A round air filter hangs sideways on a cabinet wall, clamped by an end disc on two rods. While the rods' nuts are slack it would drop and seal off-centre. Two locating pieces inside it prevent that, one at each end.

Measured from the filter's axis:
- Filter: bore 140 mm, length 163 mm, weight 5 N.
- Two M6 rods run parallel to the axis, at 50 mm either side. Nuts on them hold the piece, at the wall with 12 mm washers.
- One piece lies flat on the wall. The other starts 147 mm from the wall, and the end disc at 163 mm; a 5.2 mm nut must fit between.
- The air leaves through an 80 mm hole in the wall, on the axis. It must not be narrowed.
- The filter slides on and off by hand.
- Clean, dry air. 40 pieces a year.

What is needed is a flat ring that fills the filter's bore and leaves the air's way open. With 2.5 N on each, plastic is ample, so I have it routed from 6 mm ABS. It must not be laser-cut: ABS melts and can catch fire under the beam, and its fumes contain hydrogen cyanide. One shape serves both ends.

The outside is 138.5 mm. That leaves 0.75 mm all round in the 140 mm bore: loose enough to slide a filter on by hand, close enough to centre its seal. The inside is 80 mm, the same as the hole in the wall.

Two 6.6 mm holes at ±50 mm pass the M6 rods. Between each hole and the air opening 6.7 mm of sheet remains, and a 12 mm washer, which reaches in to 44 mm from the axis, still lies fully on the ring.

At the outer end, 147 + 6 + 5.2 = 158.2 mm, so ring and nut stay 4.8 mm short of the end disc.

The model, in CadQuery:

```python
"""Filter spigot."""

import cadquery as cq

PANEL_T = 6
FILTER_BORE = 140
TIE_ROD_Y = 50
INLET_D = 80
SPIGOT_PLAY = 1.5
CLEAR = {3: 3.6, 4: 4.5, 5: 5.5, 6: 6.6}
TIE_RODS = [(-TIE_ROD_Y, 0), (TIE_ROD_Y, 0)]

result = (
    cq.Workplane("XY")
    .circle((FILTER_BORE - SPIGOT_PLAY) / 2)
    .circle(INLET_D / 2)
    .pushPoints(TIE_RODS)
    .circle(CLEAR[6] / 2)
    .extrude(PANEL_T)
)
```
